Outer half of the shell of a slide-in battery pack for a survey drone. Left and right packs are the same pack, turned over. Sizes count from the joint plane between the halves and from the pack's front end.

- The inner half is a tray 161 × 89 mm with 5 mm corners. Its rim has a step 1 mm in from the outside and 1.2 mm deep.
- The pack slides lengthwise in a bay 94 mm high. Guide ribs leave 90 mm between their tips and form grooves 4.8 mm wide, centred on the joint plane, from 6 to 150 mm.
- The cells fill 22 to 154 mm lengthwise and 78 mm of the height, and rise 23.5 mm above the joint. They need about 6 mm of cushion.
- A charge display, 46 × 10 mm in plan, has its middle 8.5 mm from the front and faces outward and forward.
- Flame class V-0; rain.
- 40,000 a year.

Flame class and volume lead to injection moulding in flame-retardant PC-ABS with 2 mm walls.

The joint plane is also the mould's parting, so each half carries half of both rails. This half's rails are 2 mm thick; the two together fill 4 mm of the 4.8 mm groove. They reach 93.6 mm over the pack in the 94 mm bay, and thin toward the front over 10 mm so that they find the guides.

A lip 1.1 mm deep, with 0.05 mm of play, drops into the tray's step and places the cover for welding. A lip and rim that both land flat give the ultrasound no ridge to melt and the melt no room, and such a seam can't be trusted to keep rain out. So the lip stops 0.1 mm short of the step's floor, and its end has a 60° ridge, 0.4 mm high, all round. The ridge holds the rims 0.3 mm apart until it melts. Its section of 0.096 mm² then fills the 0.1 mm left over the 1 mm wide step as the rims close.

The sides rise 24 mm with 1° of draft, then slope in to a face at 32 mm. That leaves 6.5 mm over the cells for the cushion. The front slope is 20 mm long and rises 8 mm, which turns the display's window forward by 22°.

The window is centred on the height, so the turned-over pack needs no second cover.

The model, in CadQuery:

```python
"""Battery cover. X runs to the rear, with the pack's front end at x = -38; Z points outward from the joint plane.

PACK_SPLIT (the joint plane), PACK_EDGE and PACK_OUT count from the drone's middle plane.
"""

import cadquery as cq
from math import radians, tan

WALL = 2
DRAFT = 1
PACK_SPAN = (-38, 123)
PACK_HALF = 44.5
PACK_SPLIT = 40
PACK_EDGE = 64
PACK_OUT = 72
RAIL_HALF, RAIL_SPAN = 46.8, (-32, 115)
LEAD_IN = 10
GAUGE_X = -29.5
LIP_INSET, LIP_H, RIDGE_H = 1.05, 1.1, 0.4  # the tray's step is 1.2 deep


def strip(x0, x1, half, radius):
    return (
        cq.Sketch()
        .push([((x0 + x1) / 2, 0)])
        .rect(x1 - x0, 2 * half)
        .reset()
        .vertices()
        .fillet(radius)
        .reset()
    )


PACK_SHOULDER = PACK_EDGE - PACK_SPLIT
PACK_FACE = PACK_OUT - PACK_SPLIT
PACK_BEVEL = (20, 12, 9)  # front, rear, top and bottom


def pack_plan(inset):
    return strip(PACK_SPAN[0] + inset, PACK_SPAN[1] - inset, PACK_HALF - inset, 5 - inset)


def pack_cover_form(inset):
    shoulder = PACK_SHOULDER - inset / 2
    lean = shoulder * tan(radians(DRAFT))
    face = strip(
        PACK_SPAN[0] + PACK_BEVEL[0] + inset / 2,
        PACK_SPAN[1] - PACK_BEVEL[1] - inset / 2,
        PACK_HALF - PACK_BEVEL[2] - inset / 2,
        3,
    )
    sides = cq.Workplane().placeSketch(pack_plan(inset)).extrude(shoulder, taper=DRAFT)
    bevel = (
        cq.Workplane(origin=(0, 0, shoulder))
        .placeSketch(
            pack_plan(inset + lean),
            face.moved(cq.Location(cq.Vector(0, 0, PACK_FACE - inset - shoulder))),
        )
        .loft(ruled=True)
    )
    return sides.union(bevel)


def pack_rails():
    """One half of both rails, tapered at the nose."""
    nose, tail = RAIL_SPAN
    wedge = (
        cq.Workplane("XZ")
        .polyline([(nose - 1, 0), (tail + 1, 0), (tail + 1, WALL), (nose + LEAD_IN, WALL), (nose - 1, 0.4 * WALL)])
        .close()
        .extrude(50, both=True)
    )
    return cq.Workplane().placeSketch(strip(nose, tail, RAIL_HALF, 2)).extrude(WALL).intersect(wedge)


def weld_ridge():
    """All round the lip's end, 60 degrees sharp with a tip 0.01 wide: the ultrasound melts it into the tray's step."""
    middle, tip = (LIP_INSET + WALL) / 2, -LIP_H - RIDGE_H
    outside = (
        cq.Workplane(origin=(0, 0, -LIP_H))
        .placeSketch(pack_plan(middle - 0.005 - RIDGE_H * tan(radians(30))))
        .extrude(-RIDGE_H, taper=30)
    )
    inside = (
        cq.Workplane(origin=(0, 0, tip))
        .placeSketch(pack_plan(middle + 0.005))
        .extrude(RIDGE_H, taper=30)
    )
    return outside.cut(inside)


lip = cq.Workplane().placeSketch(pack_plan(LIP_INSET)).extrude(-LIP_H)
mouth = cq.Workplane().placeSketch(pack_plan(WALL)).extrude(-2)
gauge_window = (
    cq.Workplane(origin=(GAUGE_X, 0, PACK_SHOULDER - 2))
    .rect(10, 46)
    .extrude(PACK_FACE - PACK_SHOULDER + 2)
    .edges("|Z")
    .fillet(2)
)

cover = (
    pack_cover_form(0)
    .union(pack_rails())
    .union(lip)
    .union(weld_ridge())
    .cut(pack_cover_form(WALL))
    .cut(mouth)
    .cut(gauge_window)
)

result = cover
```
